The hollow mast on top of a robot stands on a thin plastic hood, and its pull has to pass through to a 4 mm metal plate below. Four of these parts bridge the 33 mm between that plate and the underside of the hood, at the corners of a 170 mm square. The plate has 5.5 mm holes there; from above, the mast's M5 screws come through the hood and reach 14 mm below its underside. Someone pushing the mast's head with 100 N, 470 mm above the plate, pulls on two of them with about 140 N each. The annual quantity is 800.

Screws arrive from both ends on the same axis, so the simplest part is a round bar tapped M5 right through. It is drilled and tapped from one side, parted off and faced to 33 mm. That length is what matters: four equal spacers keep the mast upright and the hood free of strain.

I turn it from 6061 aluminium, 14 mm in diameter. This leaves 4.5 mm of wall round the thread and a broad face under the plastic hood, which a thin tube would dent. The mast's screw holds in 14 mm of thread, nearly three diameters, and 140 N is only about 10 MPa in an M5 screw. Some 19 mm remain for a screw from below, so the two tips needn't meet. Half-millimetre chamfers take the burr off both ends.

The model, in build123d:

```python
"""Deck spacer."""

from build123d import *

FLOOR_T, TOP_T, DECK_T = 6, 5, 4
PILLAR_L, POST_L = 186, 653
Z_FLOOR = 72  # underside of the floor plate: the casters' mounting height
Z_BAY = Z_FLOOR + FLOOR_T
Z_ROOF = Z_BAY + PILLAR_L
Z_TOP = Z_ROOF + TOP_T
Z_DECK = Z_TOP + POST_L
Z_HOOD = 966
HOOD_T = 3
Z_MAST_PLATE = Z_DECK + DECK_T
SPACER_D, REST_L = 14, Z_HOOD - HOOD_T - Z_MAST_PLATE
SPACER_L = REST_L - DECK_T


def half_section(*points):
    """Half section of a round piece, as (radius, z)."""
    with BuildSketch(Plane.XZ) as section:
        with BuildLine():
            Polyline(*points, close=True)
        make_face()
    return section.sketch


def spacer_outline(length):
    return [(0, 0), (SPACER_D / 2 - 0.5, 0), (SPACER_D / 2, 0.5), (SPACER_D / 2, length - 0.5), (SPACER_D / 2 - 0.5, length), (0, length)]


length = SPACER_L

with BuildPart() as bar:
    revolve(half_section(*spacer_outline(length)), Axis.Z)
    Hole(5 / 2)

result = bar.part
```
